- Supports a robot's anti-roll bar so that it can turn. There are two bearing places in each robot: 200 a year.
- Bar: 11.11 mm round steel, zinc plated, lying across the robot. Its ends are bent, so it can't be threaded through a closed hole.
- Datum: the bar's axis and the robot's centre plane. The bearing places are centred 33 mm from that plane, and the bar is straight only up to 42 mm.
- Below: a steel floor 27 mm under the axis, with M5 nuts 14 mm ahead of and behind it.
- Motion: 5 degrees one way, 7.5 the other, at every bump.
- Load: each end of the bar pushes up or down with 190 N, 100 mm from the centre, in opposite directions.
- Floor dust, and no lubrication.

The bent bar has to be laid in, so the bearing is split on its axis. Each half is the same block with a half-round groove: one stands on the floor, the other is turned over on top. The upper one is taller than it needs to be, but there is only one part to make, 400 a year.

Acetal runs dry on steel. The opposed end loads put 190 × 100/33 = 576 N on each place. Over 11.1 x 16 mm of bar that is 3.2 MPa, which is light for acetal at such small angles.

The block is 16 mm wide. From its place at 33 mm it ends at 41, just before the bar begins to bend. Its 27 mm height sets the bar at the right level without packing. The groove is 11.2 across, 0.09 over the bar. Two 5.5 mm holes, 28 apart, take long screws through both halves. Milling suits the number.

CAD program (CadQuery, mm):

```python
"""Bar block. Half of a split bearing for the anti-roll bar, which lies along y in its top face."""

import cadquery as cq

PLATE = 3.04
CLEAR = {3: 3.4, 4: 4.5, 5: 5.5, 6: 6.6, 8: 9, 10: 10.5}
AXLE_Z = 100
BAR_D = 11.11
BAR_PLAY = 0.09
BAR_BLOCK = (44, 16)
BAR_BLOCK_R = 2
BAR_BLOCK_SCREWS = 28
CASTOR_H = 70
FLOOR_TOP = CASTOR_H + PLATE

block = (
    cq.Workplane("XY")
    .rect(*BAR_BLOCK)
    .extrude(FLOOR_TOP - AXLE_Z)
    .edges("|Z")
    .fillet(BAR_BLOCK_R)
    .faces(">Z")
    .workplane()
    .rarray(BAR_BLOCK_SCREWS, 1, 2, 1)
    .hole(CLEAR[5])
)
bar = cq.Workplane("XZ").circle((BAR_D + BAR_PLAY) / 2).extrude(BAR_BLOCK[1] / 2, both=True)

result = block.cut(bar)
```
